- Gives a scan head its lens thread, and can be changed if that thread wears.
- Neighbours, from the lens axis and the head's underside (z = 0, up positive):
  - recess in the head, 98 across, its floor at z 8;
  - four M3 screws from above, at x ±36.8, y ±27.6, reaching 5 mm below that floor;
  - lens with a male M85 x 1 thread 5 long above its shoulder, 0.5 kg;
  - two screw heads hanging from the recess's floor down to z 5.8, 34 and 37 mm from the axis. The lens mustn't touch them.
- Ultraviolet light passes through the middle; reflections are unwanted.
- Lenses are swapped by hand. 300 a year.

The lens's shoulder stops on the ring's lower face, so the ring's height decides how far the lens goes in. At 8 mm the ring is flush with the head, and the lens's thread ends at z 5, 0.8 mm under the screw heads. A ring 6 mm high would let the lens reach z 7 and hit them.

The outside is 97.9 mm, so it drops into the recess with 0.1 mm of play. Between that and the M85 thread there is 6.4 mm of wall. The four M3 threads run right through it, with 2 mm of metal toward the lens thread and 1.4 mm outside. Five turns of M85 x 1 carry 5 N with ease.

It is turned from 6061, with the fine thread cut on the lathe, then drilled and tapped. Black anodising limits reflections. It covers the lens thread too, as this is the whole bore that the light sees, and bare it could gall on the lens's aluminium barrel. A coat of 0.01 mm grows outward by half, which takes 0.02 mm off the pitch diameter, so the thread is cut that much larger. Only the M3 threads are masked so that they keep their size.

The part in CadQuery (millimetres):

```python
"""Lens ring."""

import cadquery as cq

RING_D = 97.9
RING_H = 8
LENS_THREAD = 85
RING_HOLES = (73.6, 55.2)

ring = (
    cq.Workplane("XY")
    .circle(RING_D / 2)
    .circle(LENS_THREAD / 2)
    .extrude(RING_H)
    .faces(">Z")
    .workplane(origin=(0, 0, RING_H))
    .rarray(*RING_HOLES, 2, 2)
    .hole(3)
)

result = ring
```
